This cover closes the upper front of a logging carriage and carries its radio antenna.

Heights are from the belly, widths from the centre line, left negative.
- Behind it is a 12 mm steel brace, flush with the frame's front, with M12 threads at -254 and -2, at heights of 684 and 888. Behind the antenna it is cut out, from -225 to -35 at heights of 670 to 940, and from -195 to -75 above that, up to its top edge.
- The frame runs from -385 to a taller compartment at 57. A cross tube ends at 633.
- From 1,003 the frame slopes back, reaching 1,090 at 100 mm behind the front. Cover the slope too.
- A rope guide stands in front from 1,007 up, 4 mm ahead of the frame. Over the slope, stay within 7 mm of the frame.
- Antenna cover: 100 × 260 mm, centred at -135 and 860. Its eight M4 screws are at ±40 across and ±40 and ±120 in height. The antenna's plug, 10 mm in diameter, points backwards.

Branches strike it. 12 a year.

The cover has to take knocks, carry small threads and fit two faces, so I make it from one sheet of 5052, 4 mm thick, laser-cut and bent once. Four millimetres is all the room behind the rope guide, and it gives the M4 screws over five turns of thread. The alloy bends well and stands rain.

The sheet is 430 mm wide, from -383 to 47, and starts at 638, just above the cross tube. At 1,005 it folds back by 49° with an inner radius of 4 mm and follows the slope. Its outside there lies about 5.5 mm from the frame, inside the 7 mm allowed.

Four 13.5 mm holes take the M12 bolts with some play, as the brace behind is welded. A 14 mm hole in the middle of the antenna's place passes the plug. The eight screw holes are tapped in the sheet itself, so the antenna can be changed from the front.

The part in build123d (millimetres):

```python
"""Front plate. Folded back over the clipped corner.

x runs across from the centre line, y is the height from the belly, and z points forward from the frame's front.
"""

from math import atan2, cos, degrees, hypot, radians, sin
from build123d import *

TUBE = 30
ROOF = 1090
WAIST = 603
WAIST_TOP = WAIST + TUBE
BROW_Y, BROW_Z = 100, 1003  # the clipped upper corner
FRONT_PLATE = 4
FRONT_PLATE_X = (-383, 47)
FRONT_BOLTS = [(x, z) for x in (-254, -2) for z in (684, 888)]
RADOME_AT = (-135, 860)
RADOME_SCREWS = [(x, z) for x in (-40, 40) for z in (-120, -40, 40, 120)]
CLEARANCE = {3: 3.4, 4: 4.5, 5: 5.5, 6: 6.6, 8: 9, 10: 11, 12: 13.5, 16: 17.5}
CUT = Mode.SUBTRACT
CENTRE = [(0, 0)]


def polar(radius, angle, centre=(0, 0)):
    return centre[0] + radius * cos(radians(angle)), centre[1] + radius * sin(radians(angle))


def shifted(spots, by):
    return [(u + by[0], v + by[1]) for u, v in spots]


def heading(a, b):
    return degrees(atan2(b[1] - a[1], b[0] - a[0]))


def turn(a, b, c):
    return (heading(b, c) - heading(a, b) + 180) % 360 - 180


def moved_left(a, b, c, by):
    half = turn(a, b, c) / 2
    return polar(by / cos(radians(half)), heading(a, b) + half + 90, b)


def folded(line, thickness, radius):
    """The section of a bent sheet that lies to the left of a line."""
    near, far = [line[0]], [polar(thickness, heading(*line[:2]) + 90, line[0])]
    for a, b, c in zip(line, line[1:], line[2:]):
        radii = (radius + thickness, radius) if turn(a, b, c) > 0 else (radius, radius + thickness)
        near.append((*b, radii[0]))
        far.append((*moved_left(a, b, c, thickness), radii[1]))
    return near + [line[-1], polar(thickness, heading(*line[-2:]) + 90, line[-1])] + far[::-1]


def outline(corners):
    """A polygon; a third number rounds that corner."""
    with BuildSketch() as sketch:
        Polygon(*[corner[:2] for corner in corners], align=None)
        for corner in corners:
            if len(corner) == 3 and corner[2]:
                fillet(sketch.vertices().sort_by_distance((*corner[:2], 0))[0], corner[2])
    return sketch.sketch


def slab(corners, start, end, plane=Plane.XY, mode=Mode.ADD):
    extrude(plane.offset(start) * outline(corners), amount=end - start, dir=plane.z_dir, mode=mode)


def rod(d, start, end, spots=CENTRE, plane=Plane.XY, mode=Mode.ADD):
    with Locations(*[plane.location * Location((u, v, (start + end) / 2)) for u, v in spots]):
        Cylinder(d / 2, abs(end - start), mode=mode)


def drill(d, spots=CENTRE, start=-300, end=300, plane=Plane.XY):
    rod(d, start, end, spots, plane, CUT)


knee, slope = BROW_Z + 2, heading((0, BROW_Z), (BROW_Y, ROOF))
line = [(WAIST_TOP + 5, 0), (knee, 0), polar(hypot(BROW_Y, ROOF - BROW_Z) - 4, slope - 90, (knee, 0))]
with BuildPart() as plate:
    slab(folded(line, FRONT_PLATE, FRONT_PLATE), *FRONT_PLATE_X, Plane.YZ)
    drill(CLEARANCE[12], FRONT_BOLTS, -5, 8)
    drill(4, shifted(RADOME_SCREWS, RADOME_AT), -5, 8)
    drill(14, [RADOME_AT], -5, 8)

result = plate.part
```
